- Presses thick epoxy, resin or hardener, down in a steel pail and lets a pump draw it out through the middle.
- Datum: the pail's axis. Pail bore 240 mm, height 155 mm.
- Pump: screws in from above with an M30 x 1.5 stud 20 mm long, and seats on a 50 mm shoulder. Higher up, its body is 86 mm across.
- Wiper: an EPDM ring, 227 mm bore and 7 mm cord, which must seal on the pail's wall.
- Also needed from above: a G1/8 bleed plug that reaches 10 mm in, and a G1/8 check valve for air under the plate when it is lifted out.
- It passes keepers with a 247 mm inner circle.
- Load: 1.27 kN down through the pump, 0.28 bar over the plate's face.
- 120 a year.

Everything on this part but two holes is concentric, so it is turned, from both sides, in 6061 and anodised. It is 238 mm across, 1 mm clear of the pail all round, and the lower edge has a 2 mm chamfer to find the rim.

The wiper's groove has a root of 228.4 mm, which stretches the ring by 0.6 % to hold it in. The cord would then reach 242.4 mm, so the pail squeezes it by 1.2 mm a side. A width of 9.5 mm gives it room to spread.

The thickness of 24 mm takes the pump's whole 20 mm stud and leaves 7.25 mm of land on each side of the groove. Strength does not ask for it: bending at the pump's shoulder is about 4.5 MPa.

Bleed plug and check valve have G1/8 threads 85 mm from the axis, on opposite sides, well clear of the pump's body.

The part in CadQuery (millimetres):

```python
"""Follower plate."""

import cadquery as cq

G18 = 9.73

PAIL_D = 240
FOLLOWER_D = PAIL_D - 2
FOLLOWER_T = 24
INTAKE = 30
VENT_Y = -85
WIPER_ROOT = 228.4
WIPER_GROOVE = 9.5


def turned(*profile):
    """Revolves (diameter, z) corners about z."""
    return cq.Workplane("XZ").polyline([(d / 2, z) for d, z in profile]).close().revolve(360, (0, 0), (0, 1))


low, high = (FOLLOWER_T - WIPER_GROOVE) / 2, (FOLLOWER_T + WIPER_GROOVE) / 2
plate = turned((INTAKE, 0), (FOLLOWER_D - 4, 0), (FOLLOWER_D, 2), (FOLLOWER_D, low), (WIPER_ROOT, low), (WIPER_ROOT, high),
               (FOLLOWER_D, high), (FOLLOWER_D, FOLLOWER_T), (INTAKE, FOLLOWER_T))
vents = cq.Workplane("XY").pushPoints([(0, VENT_Y), (0, -VENT_Y)]).circle(G18 / 2).extrude(FOLLOWER_T)
plate = plate.cut(vents)  # bleed plug and blow-off air

result = plate
```
